The folded arm of a spraying drone is pushed by hand into a plastic fork and has to stay there on the road. Your part lines the fork, protects the carbon tube and keeps it from coming out.

From the centre of the fork: the seat is a half round of 30 mm radius, 10 mm wide, open on one side, with straight fingers that run 16 mm past the centre toward the opening. The opening faces outward from the aircraft, 14° above level on the two rear forks and 14° below it on the two front ones. The part is bonded in. The tube is 50 mm in diameter and doesn't lie square to the fork but 14° aslant across its width.

It must let the tube in and out by hand and hold it against jolts of up to 150 N, most of which the fork itself backs. Weather, sun and pesticide. We need 4,000 a year.

Holding and releasing by hand calls for something that yields, so the liner itself is the catch. EPDM stands sun, water and water-based spray; oily concentrate swells it, so splashes must be wiped off. A plain U of constant section is compression-moulded flat, 10 mm wide.

Outside it has a radius of 29.9 mm to drop into the seat, and inside 26.5 mm, which leaves 3.4 mm of rubber. The inner round runs on past the half circle to 72° from the middle of the opening. There two lips stand 50.4 mm apart.

A 50 mm tube that lay square to the fork would slip through that gap. Lying 14° aslant, it takes up about 54 mm over the liner's width, so it squeezes each lip by up to 1.8 mm, at one edge, as it passes and then sits behind them.

The liner ends 15 mm past the centre, 1 mm short of the fingers, so stiff plastic backs both lips.

The lips alone don't hold the tube on the road. As it passes, about 45 mm² of each lip give way by 0.7 mm in 4.5 mm on average. At 4.5 MPa, for EPDM of 60 Shore A, each presses with 45 × 4.5 × 0.7 / 4.5 = 32 N, and with a friction of 0.5 the two hold about 32 N, less when wet. A jolt of 150 N straight up or down pulls toward the opening with at most 150 × sin 14° = 36 N, and presses the tube on a finger with 146 N, where friction holds 0.5 × 146 = 73 N. But a level one outward pulls with 150 × cos 14° = 146 N, over four times what the lips hold. So for the road each folded arm has its own strap, and the lips keep the arm in place until it is tight.

The strap is bought: 20 mm webbing with a cam buckle, rated for at least 500 N, one for each fork. A wider one doesn't lie flat, because on the front arms only 24 mm of tube is free between the fork and the speed controller. It is doubled and hitched tight round the neck, halfway along. Its long end then goes over the tube on one side of the fork, across in front, and back under the tube on the other side to the buckle. A plain loop could slide off over the fingers, but the hitch can't: the neck is about 63 mm deep there, and the fork 80 mm. The whole strap comes off before flight, so that no loose end can reach a propeller.

The model, in OpenSCAD, has only the liner, since the strap is bought:

```openscad
// Cradle liner.
// The strap that holds each folded arm on the road is bought, and isn't drawn

$fn = 360;

FORK_FINGER = 16;
LINER_MOUTH = 72;  // degrees to each lip; the tube lies aslant, and squeezes each lip by up to 1.8 as it passes
FORK_R = 30;
LINER_T = 3.5;
LINER_W = 10;
eps = 0.01;

// A rubber U whose lips close behind the folded tube, backed by the fork's fingers.
module liner_sketch() {
    outer = FORK_R - 0.1;
    inner = FORK_R - LINER_T;
    end = FORK_FINGER - 1;
    lip = [inner * cos(LINER_MOUTH), inner * sin(LINER_MOUTH)];
    mouth = [
        [0, 0],
        [lip[0], -lip[1]],
        [lip[0] + 1, -lip[1]],
        [end, -inner],
        [end + eps, -inner],
        [end + eps, inner],
        [end, inner],
        [lip[0] + 1, lip[1]],
        lip
    ];

    difference() {
        union() {
            circle(outer);
            translate([0, -outer]) square([end, 2 * outer]);
        }
        translate([end, -outer - eps]) square([outer, 2 * (outer + eps)]);
        circle(inner);
        polygon(mouth);
    }
}

linear_extrude(LINER_W) liner_sketch();
```
